When a prosthetic hand holds a can, the can bears on the inner flank of a smooth metal thumb and would slip. This part gives the thumb its grip there.

- It lies on a flat, 8.5 mm wide and 23.6 mm long, milled along a 19 mm round thumb. The flat is 8.5 mm from the thumb's axis.
- It must touch the object before the metal does, yet not stand out so far that it catches on pockets.
- Objects press with up to about 50 N, and pull along and across it.
- It must not overhang the flat at any side.
- Skin contact, daily wear, -10 to 50 °C.
- The clinic should be able to renew it at the bench. 40 a year, plus spares.

Grip on smooth cans calls for rubber, and a flat seat calls for sheet: 1.5 mm thick, laser-cut and glued on, so a worn one can be peeled off and replaced.

The thickness follows from the thumb's shape. The round surface would have stood 9.5 mm from the axis, 1 mm above the middle of the flat. A 1.5 mm pad therefore stands 0.5 mm proud there: enough to meet the can first. At its sides, though, the flat runs out into the round, so square long edges would stand free by their full 1.5 mm, and a pocket could catch on them. The pad's upper edge is therefore ground to a 1 mm bevel all round, which leaves 0.5 mm upright.

It is 8 mm wide, which leaves a quarter of a millimetre of flat on each side for placing it. The full 23.6 mm of length would leave nothing at the ends, so a pad cut or laid slightly off would overhang. It is therefore cut 23.1 mm long, for the same quarter at each end. The corners are rounded 1.5 mm, because a sharp corner is where a glued pad starts to lift; that is 0.5 mm more than the bevel takes, so its upper edge is round there too. Spread over the face inside the bevel, 50 N give 50/(6 × 21.1) = 0.39 MPa.

The part in CadQuery (millimetres):

```python
"""Thumb flank pad. z = 0 is its glued face, on the flat; y runs along the thumb, from the pin of the thumb's joint."""

import cadquery as cq

THUMB_TIP = 34
THUMB_NECK = 10.4
RUBBER_T = 1.5
FLANK_PAD_W = 8
FLANK_PAD_GAP = 0.25  # flat left free at each end, for placing the pad
FLANK_PAD_BEVEL, FLANK_PAD_R = 1, 1.5  # the corners are rounder than the bevel is wide, so its upper edge is round too

result = (
    cq.Workplane("XY", origin=(0, (THUMB_NECK + THUMB_TIP) / 2, 0))
    .box(FLANK_PAD_W, THUMB_TIP - THUMB_NECK - 2 * FLANK_PAD_GAP, RUBBER_T, centered=(True, True, False))
    .edges("|Z")
    .fillet(FLANK_PAD_R)
    .faces(">Z")
    .edges()
    .chamfer(FLANK_PAD_BEVEL)  # ground, so that pockets slide over the edge
)
```
